Behind the elbow joint of a welding robot's upper arm there is a round access opening, 116 mm across. Through it the fitter reaches the joint's screws and pulls in the motor cables. It needs a removable lid.

The seat is a milled round, 147 mm in diameter, with three M4 threads evenly spaced on a 133 mm circle. The cables turn just inside, and the highest comes within 8 mm of the seat's plane. They mustn't rub on the lid. Outside are spatter, dust and the odd knock against a workpiece, so avoid sharp rims. Quantity is 100 a year.

Cable room decides the form. A flat lid would clear the cables by only 8 mm as drawn, and a little slack in them could use that up, so this one is a shallow dish: a 106 mm pocket, 6 mm deep, on the inside.

It is turned from a slice of 6061 bar. A round part with a pocket and a crown comes off the lathe without any tool of its own, which suits 100 a year better than a pressing.

The flange is 146 mm across and 3 mm thick, so it drops into the 147 mm seat and overlaps the opening by 15 mm all round. The crown rises to 10 mm with a 4 mm top, and its outer edge is rounded to 5 mm so that it glances off a workpiece.

Three 4.5 mm holes take the M4 screws. The cap is painted.

CAD program (build123d, mm):

```python
"""Elbow cap."""

import math
from collections import namedtuple
from build123d import *

UPPER_ARM = 630


def polar(radius, degrees, about=(0, 0)):
    return (about[0] + radius * math.cos(math.radians(degrees)), about[1] + radius * math.sin(math.radians(degrees)))


def circle_of(count, pcd, start=0, about=(0, 0)):
    return [polar(pcd / 2, start + 360 * k / count, about) for k in range(count)]


def corners(*points):
    """The circles (u, v, r) that round the corners (u, v, r) of a counter-clockwise polygon; r is negative in a hollow corner."""
    circles = []
    for before, here, after in zip(points[-1:] + points[:-1], points, points[1:] + points[:1]):
        a, b = (Vector(before[:2]) - Vector(here[:2])).normalized(), (Vector(after[:2]) - Vector(here[:2])).normalized()
        radius = here[2] if len(here) > 2 else 0
        centre = Vector(here[:2]) + (a + b).normalized() * radius / math.sin(math.radians(a.get_angle(b)) / 2)
        circles.append((centre.X, centre.Y, math.copysign(radius, b.cross(a).Z)))
    return circles


def belt(circles, inset=0):
    """The face inside a belt that is laid counter-clockwise round circles (u, v, r), and hollow round those with a negative r."""
    circles = [(Vector(u, v), r - inset) for u, v, r in circles]
    spans = []
    for (a, ra), (b, rb) in zip(circles, circles[1:] + circles[:1]):
        out = (b - a).normalized().rotate(Axis.Z, -math.degrees(math.acos((ra - rb) / (b - a).length)))
        spans.append((a + out * ra, b + out * rb, out.rotate(Axis.Z, 90)))
    edges = []
    for (start, end, way), (following, _, _) in zip(spans, spans[1:] + spans[:1]):
        if (end - start).length > 1e-6:
            edges.append(Edge.make_line(start, end))
        if (following - end).length > 1e-6:
            edges.append(Edge.make_tangent_arc(end, way, following))
    return Face(Wire(edges))


def outline(*points):
    return belt(corners(*points))


def facing(axis, at, centre=(0, 0)):
    """A plane at that coordinate which looks along "+X", "-Y" and so on. Its u is X, or Y on a plane across X."""
    way, k = (1 if axis[0] == "+" else -1), "XYZ".index(axis[1])
    origin = list(centre)
    origin.insert(k, at)
    return Plane(origin, x_dir=(0, 1, 0) if k == 0 else (1, 0, 0), z_dir=[way * (i == k) for i in range(3)])


def prism(face, plane, low, high):
    return Solid.extrude(plane.offset(low) * face, plane.z_dir * (high - low))


def rod(d, low, high, plane=Plane.XY, at=(0, 0)):
    return Solid.make_cylinder(d / 2, high - low, Plane(plane.from_local_coords((*at, low)), plane.x_dir, plane.z_dir))


def turned(profile, plane=Plane.XY):
    """The solid of revolution of a counter-clockwise profile of (radius, height) or (radius, height, corner radius)."""
    return plane.location * Solid.revolve(Plane.XZ * outline(*profile), 360, Axis.Z)


def pad(circles, plane, low, high):
    return prism(belt(circles), plane, low, high)


Seat = namedtuple("Seat", "name plane d top floor cored fit spots", defaults=(0, False, ((0, 0),)))  # a round recess or facing; a fit has a lead-in
Flat = namedtuple("Flat", "name plane circles top floor")  # a recess or facing inside a belt
Holes = namedtuple("Holes", "name plane spots d top floor kind fine", defaults=("drill", 0))  # drill, ream, tap or tap through; fine: a pitch that isn't the coarse one
PITCH = {3: 0.5, 4: 0.7, 5: 0.8, 6: 1, 8: 1.25, 10: 1.5, 12: 1.75, 16: 2, 20: 2.5}
CLEAR = {3: 3.4, 4: 4.5, 5: 5.5, 6: 6.6, 8: 9, 10: 11, 12: 13.5, 16: 17.5, 20: 22}
TAP_DRILL = {3: 2.5, 4: 3.3, 5: 4.2, 6: 5, 8: 6.8, 10: 8.5, 12: 10.2, 16: 14, 20: 17.5}
LEAD_IN = 0.8
RUN_OUT = 3  # pitches drilled past a blind thread


def pitch_of(holes):
    return holes.fine or PITCH[holes.d]


def tap_drill(holes):
    return holes.d - holes.fine if holes.fine else TAP_DRILL[holes.d]


def removed(features):
    """The solids that these features take away."""
    solids = []
    for f in features:
        if isinstance(f, Flat):
            solids.append(pad(f.circles, f.plane, f.floor, f.top))
            continue
        for spot in f.spots:
            r, at = f.d / 2, Plane(f.plane.from_local_coords((*spot, 0)), f.plane.x_dir, f.plane.z_dir)
            if isinstance(f, Seat) and f.fit:
                solids.append(turned([(0, f.floor), (r, f.floor), (r, f.top - LEAD_IN), (r + LEAD_IN, f.top), (0, f.top)], at))
            elif isinstance(f, Holes) and f.kind == "tap":
                core, end = tap_drill(f) / 2, f.floor - RUN_OUT * pitch_of(f)
                solids.append(turned([(0, end), (core, end), (core, f.floor), (r, f.floor), (r, f.top), (0, f.top)], at))
            else:
                solids.append(rod(f.d, f.floor, f.top, at))
    return solids


def machine(features):
    """Cuts the features from the part that is being built."""
    for group in ([f for f in features if not isinstance(f, Holes)], [f for f in features if isinstance(f, Holes)]):
        if group:
            add(removed(group), mode=Mode.SUBTRACT)


ARM_Y = (138, 224)
ARM_SLOPE, ARM_KNEE = 11, 540  # the outer face falls away toward the elbow
CAP_3_D = 146
CAP_3_FACE = facing("+Y", ARM_Y[1] - 5 - (UPPER_ARM - ARM_KNEE) * math.tan(math.radians(ARM_SLOPE)), (UPPER_ARM, 0)).rotated((0, 0, -ARM_SLOPE))
CAP_3_SCREWS = Holes("Elbow cap threads", CAP_3_FACE, circle_of(3, CAP_3_D - 13, 180), 4, 0, -12, "tap through")


def cap_profile(d, crown, rise):
    r = crown / 2
    return [(0, rise - 2), (r - 6, rise - 2, 2), (r - 6, 0), (d / 2, 0), (d / 2, 2.5), (d / 2 - 0.5, 3), (r, 3, 1), (r - 1, rise + 2, 5), (0, rise + 2)]


def cap_holes(threads):
    return Holes("Screw holes", Plane.XY, threads.spots, CLEAR[threads.d], 3, 0)


ELBOW_CAP = cap_profile(CAP_3_D, 118, 8)
profile = ELBOW_CAP
features = [cap_holes(CAP_3_SCREWS)]

with BuildPart() as part:
    with BuildSketch(Plane.XZ):
        add(outline(*profile))
    revolve(axis=Axis.Z)
    machine(features)

result = part.part
```
